Three of these carry the fingers of a pneumatic gripper, 4,500 a year; x counts from the gripper's axis when closed, z from the slot's floor. Each slides 4 mm outward in a greased T-slot, 23.4 wide and 8.5 high, under lips 7 mm thick with a 12 mm gap, which ends at x 40, and takes 1,070 N radially at 8 bar, or 670 N on 80 mm fingers. A lobe that rises 10 mm drives it: a T 11.95 wide and 3.16 thick on a 3.2 web, with 3.7 free behind, leaning in 4 in 10, its outer face at x 14.6 on the floor. Fingers, 11.5 wide at the foot, bring two M5 screws 16 apart and a 6 mm key gapped for a 6 mm pin; a cover reaches x 13.5 at z 15, the other jaws stand at 120°, and some jaws hold a 13 × 11.6 × 3.2 switch cam above a sensor at x 35.

Long fingers pry the jaw in its slot, so the fit and the guided length matter most. The foot is ground to 8.46 mm and the neck to 11.96, each with 0.04 mm of play. The shoulders run from the hook to the outer end, 26.8 mm. Over their outer 12 mm they fall away by 0.06, so an inside grip bears along the slot's lips and not on their ends at the rim.

The lobe's T runs in a groove 13.8 × 3.2 mm behind lips 3.4 mm thick. Its roots are R1 against cracking, and it is open at both ends for a T-cutter.

The finger face lies at z 13. Further in, the jaw steps up to 14.7 and passes under the cover. The nose is mitred to clear the other two jaws. A groove 12.1 × 3.3 mm underneath takes the cam.

Sliding faces and loaded roots call for 16MnCr5, milled from flat bar, case-hardened, ground and blackened.

The model, in CadQuery:

```python
"""Base jaw."""

import math
import cadquery as cq

BODY_D = 80
BODY_R = BODY_D / 2
JAW_STROKE = 4
PISTON_STROKE = 10
HOOK_SLOPE = JAW_STROKE / PISTON_STROKE
HOOK_ANGLE = math.degrees(math.atan(HOOK_SLOPE))
HOOK_SIN, HOOK_COS = math.sin(math.radians(HOOK_ANGLE)), math.cos(math.radians(HOOK_ANGLE))
EDGE, BURR = 0.3, 0.2               # lead-ins and broken edges
ROOT_R, GROUND_ROOT_R = 0.5, 0.6    # inside corners of hardened pieces, as cut and where a wheel runs out
DRILL_POINT = 140
TAP_DRILL = {2.5: 2.05, 3: 2.5, 4: 3.3, 5: 4.2, 6: 5, 8: 6.8}
SLOT_H = 8.5
SLOT_W, NECK_W = 23.4, 12
GUIDE_PLAY = 0.04                                   # each jaw is ground to its slot
JAW_END_X, JAW_STEP_X = 38, 12.8
JAW_FOOT_W, JAW_FOOT_H, JAW_FOOT_CHAMFER = 22.6, SLOT_H - GUIDE_PLAY, 0.7
JAW_NECK_W = NECK_W - GUIDE_PLAY
JAW_FACE_H, JAW_STEP_H, JAW_ROOT_R = 13, 14.7, 0.8
CROWN_L, CROWN_DROP = 12, 0.06                      # end relief of the shoulders
CROWN_X = JAW_END_X - CROWN_L
JAW_MITRE_X, JAW_LEAD = 0.3, 0.7                    # apex of the nose's mitres; lead-in on the neck's corners
LEDGE_X, LEDGE_H = 13.8, 14.1                       # a finger ends here, 0.3 clear of the centre cover when closed
FINGER_X, FINGER_PITCH = 25.2, 16                   # finger side: 2 x M5, cross groove 6 E9, pin 6 m6
FINGER_M = 5
FINGER_THREAD, FINGER_DEPTH = 7, 8.8
CROSS_W, CROSS_DEPTH = 6.04, 3
PIN_D = 6
PIN_SINK = 0.8
PIN_L = 8
PIN_PRESS = 0.01
CAM_GROOVE_W, CAM_GROOVE_H = 12.1, 3.3
CAM_GROOVE_X, CAM_GROOVE_R = 23.5, 2.2              # its end stays 5 short of the switch
CAM_SCREW_X = 35.8
CAM_SCREW_Z = 2
CAM_SCREW_M = 2.5
NOSE_X = 7.5
HOOK_LIP = 3.4
HOOK_ROOM = 3.2
HOOK_ROOM_W, HOOK_GAP_W = 13.8, 5                   # the T-groove lies in the jaw's foot
HOOK_ROOT_R = 1
HOOK_FLOOR = HOOK_LIP + HOOK_ROOM
HOOK_L = (JAW_FOOT_H - HOOK_FLOOR * HOOK_SIN) / HOOK_COS        # of the lips, which end where the shoulders begin
JAW_TIP_X = NOSE_X + HOOK_FLOOR / HOOK_COS - JAW_STEP_H * HOOK_SLOPE


def hook_plane(nose_z):
    """On the sloping nose: z points square to it into the jaw, y up along it."""
    return cq.Plane(origin=(NOSE_X, 0, nose_z), xDir=(0, 1, 0), normal=(1, 0, HOOK_SLOPE))


def hook_section(nose_z):
    """Across the sloping nose: y points square to it into the jaw, z down along it."""
    return cq.Plane(origin=(NOSE_X, 0, nose_z), xDir=(0, 1, 0), normal=(HOOK_SLOPE, 0, -1))


def drilled(x, d, depth):
    """A hole down from the finger face."""
    return cq.Workplane("XY", origin=(x, 0, JAW_FACE_H)).circle(d / 2).extrude(-depth)


def tapped(x, m, thread, depth):
    """A blind thread down from the finger face, with the cone under it."""
    r = TAP_DRILL[m] / 2
    point = r / math.tan(math.radians(DRILL_POINT / 2))
    return (
        cq.Workplane("XZ", origin=(x, 0, JAW_FACE_H))
        .polyline([(0, 0), (m / 2, 0), (m / 2, -thread), (r, -thread), (r, -depth), (0, -depth - point)])
        .close()
        .revolve(360, (0, 0, 0), (0, 1, 0))
    )


foot, neck = JAW_FOOT_W / 2, JAW_NECK_W / 2

# T-section
half = [(foot - EDGE, 0), (foot, EDGE), (foot, JAW_FOOT_H - JAW_FOOT_CHAMFER), (foot - JAW_FOOT_CHAMFER, JAW_FOOT_H),
        (neck, JAW_FOOT_H), (neck, JAW_STEP_H)]
jaw = (
    cq.Workplane("YZ")
    .polyline(half + [(-y, z) for y, z in reversed(half)])
    .close()
    .extrude(JAW_END_X)
    .edges("|X")
    .edges(cq.selectors.BoxSelector((0, -neck - 0.1, JAW_FOOT_H - 0.1), (JAW_END_X, neck + 0.1, JAW_FOOT_H + 0.1)))
    .fillet(JAW_ROOT_R)
)

# The shoulders fall away toward the outer end: in an inside grip they bear along the housing's lips, not on their ends at the rim
fall = cq.Vector(CROWN_L, 0, -CROWN_DROP).normalized() * JAW_END_X
for side in (-1, 1):
    relief = (
        cq.Workplane("YZ", origin=(CROWN_X, side * (neck + foot / 2), JAW_FOOT_H + JAW_STEP_H / 2))
        .rect(foot - 2 * JAW_ROOT_R, JAW_STEP_H - 2 * JAW_ROOT_R)
        .offset2D(JAW_ROOT_R)
    )
    jaw = jaw.cut(cq.Workplane(obj=cq.Solid.extrudeLinear(cq.Face.makeFromWires(relief.val()), fall)))

# Finger face with its ledge, cross groove, pin seat and two threads
ledge = (
    cq.Workplane("XY", origin=(JAW_STEP_X, 0, LEDGE_H))
    .box(JAW_END_X, 2 * NECK_W, JAW_STEP_H, centered=(False, True, False))
    .edges("|Y").fillet(ROOT_R)
)
face = (
    cq.Workplane("XY", origin=(LEDGE_X, 0, JAW_FACE_H))
    .box(JAW_END_X, 2 * NECK_W, JAW_STEP_H, centered=(False, True, False))
    .edges("|Y").fillet(GROUND_ROOT_R)
)
cross = (
    cq.Workplane("XY", origin=(FINGER_X, 0, JAW_FACE_H))
    .box(CROSS_W, 2 * NECK_W, 2 * CROSS_DEPTH)
    .edges("|Y").fillet(GROUND_ROOT_R)
)
jaw = (
    jaw.cut(ledge).cut(face).cut(cross)
    .edges("|Y")
    .edges(cq.selectors.BoxSelector((FINGER_X - CROSS_W, -1, JAW_FACE_H - 0.01), (JAW_END_X + 1, 1, JAW_FACE_H + 0.01)))
    .chamfer(BURR)
)
pin_seat = drilled(FINGER_X, PIN_D - PIN_PRESS, PIN_SINK + PIN_L).faces("<Z").edges().fillet(ROOT_R)
jaw = (
    jaw.cut(pin_seat)
    .cut(tapped(FINGER_X - FINGER_PITCH / 2, FINGER_M, FINGER_THREAD, FINGER_DEPTH))
    .cut(drilled(FINGER_X + FINGER_PITCH / 2, FINGER_M, JAW_FACE_H - CAM_GROOVE_H))
)

# Sloping nose. The T-groove for the wedge's lobe lies in the foot, and its floor runs on up the neck.
# The lips' upper end falls away: it leads the foot into the slot, and keeps the load off the housing's pointed tips
nose = cq.Workplane(hook_plane(0)).rect(SLOT_W, BODY_R).extrude(-NOSE_X)
gap = cq.Workplane(hook_plane(0)).rect(HOOK_GAP_W, BODY_R).extrude(HOOK_LIP)
lip_end = cq.Workplane(hook_plane(0)).center(0, HOOK_L + JAW_STEP_H / 2).rect(SLOT_W, JAW_STEP_H).extrude(HOOK_FLOOR)
room = (
    cq.Workplane(hook_section(0))
    .center(0, HOOK_LIP + HOOK_ROOM / 2)
    .rect(HOOK_ROOM_W - 2 * HOOK_ROOT_R, HOOK_ROOM - 2 * HOOK_ROOT_R)
    .offset2D(HOOK_ROOT_R)
    .extrude(BODY_R / 2, both=True)
)
jaw = jaw.cut(nose).cut(gap).cut(lip_end).cut(room)

# Mitres that clear the other jaws, and lead-ins on the neck's leading corners
for side in (-1, 1):
    mitre = (
        cq.Workplane("XY")
        .box(JAW_END_X, JAW_END_X, JAW_STEP_H, centered=(False, True, False))
        .rotate((0, 0, 0), (0, 0, 1), side * 150)
        .translate((JAW_MITRE_X, 0, 0))
    )
    jaw = jaw.cut(mitre)
leads = (
    cq.Workplane("XY", origin=(JAW_TIP_X, 0, JAW_STEP_H))
    .pushPoints([(0, -neck), (0, neck)])
    .polygon(4, 2 * JAW_LEAD)
    .extrude(-CROSS_DEPTH)
)
jaw = jaw.cut(leads)

# Groove for the switch cam, with a set screw thread from either side
groove = (
    cq.Workplane("XY", origin=(CAM_GROOVE_X, 0, 0))
    .box(2 * NECK_W, CAM_GROOVE_W, CAM_GROOVE_H, centered=(False, True, False))
    .edges("|Z").fillet(CAM_GROOVE_R)
    .faces(">Z").edges().fillet(ROOT_R)
)
cam_screws = cq.Workplane("XZ", origin=(CAM_SCREW_X, 0, CAM_SCREW_Z)).circle(CAM_SCREW_M / 2).extrude(foot, both=True)
jaw = jaw.cut(groove).cut(cam_screws)

result = jaw
```
